- Carries three rubber-like buffers under a moving slide; they strike a fixed bar at the end of the stroke.
- Datum: the middle of the bar's seat on the slide's flat underside, x along the stroke.
- Slide: 25 mm aluminium plate that can be drilled from above.
- Buffers: 25 mm across, 25 mm long, each with an M8 stud 10 mm long. They point along x, 15 mm below the seat, side by side across the slide.
- Room: 30 mm from the slide down to the arm; 90 mm between two rails.
- Energy: 29 J at full speed; if the buffers give 10 mm, their force rises to about 5.8 kN, twice its mean.
- Damp air with fibre dust.
- Make 40 a year.

Three 25 mm buffers at 30 mm pitch fill 85 mm of the 90 mm between the rails, so the bar is 86 mm long. It is 25 mm high, which leaves 5 mm above the arm, and 20 mm thick, twice the length of a buffer's stud.

Steel flat bar is sawn to length, drilled and tapped in a jig, tumbled and zinc-plated. M8 threads in steel stand repeated blows on the studs.

Two M8 threads take screws from above, 15 mm either side of the middle. There they pass between the buffers' threads with 7 mm of steel to spare. The blow acts 15 mm below the seat and at its peak tips the bar with 87 N m. Over half its 20 mm width that is about 4.4 kN on each screw, well within an M8.

The model, in OpenSCAD:

```openscad
// Buffer bar.

$fn = 96;
eps = 0.01;

GUIDE_20_TOP = 30;
BUFFER_BAR_L = 86;
BUFFER_BAR_W = 20;
BUFFER_BAR_H = 25;
BUFFER_BAR_HOLES = [for (y = [-15, 15]) [0, y, 0]];
BUFFER_EYES = [for (y = [-30, 0, 30]) [BUFFER_BAR_W / 2, y, -GUIDE_20_TOP / 2]];

// A through hole that goes down from the origin.
module hole(diameter, depth) {
    translate([0, 0, -depth - eps])
        cylinder(d = diameter, h = depth + 2 * eps);
}

difference() {
    translate([-BUFFER_BAR_W / 2, -BUFFER_BAR_L / 2, -BUFFER_BAR_H])
        cube([BUFFER_BAR_W, BUFFER_BAR_L, BUFFER_BAR_H]);

    for (point = BUFFER_BAR_HOLES)
        translate(point)
            hole(8, BUFFER_BAR_H);

    for (point = BUFFER_EYES)
        translate(point)
            rotate([0, 90, 0])
                hole(8, BUFFER_BAR_W);
}
```
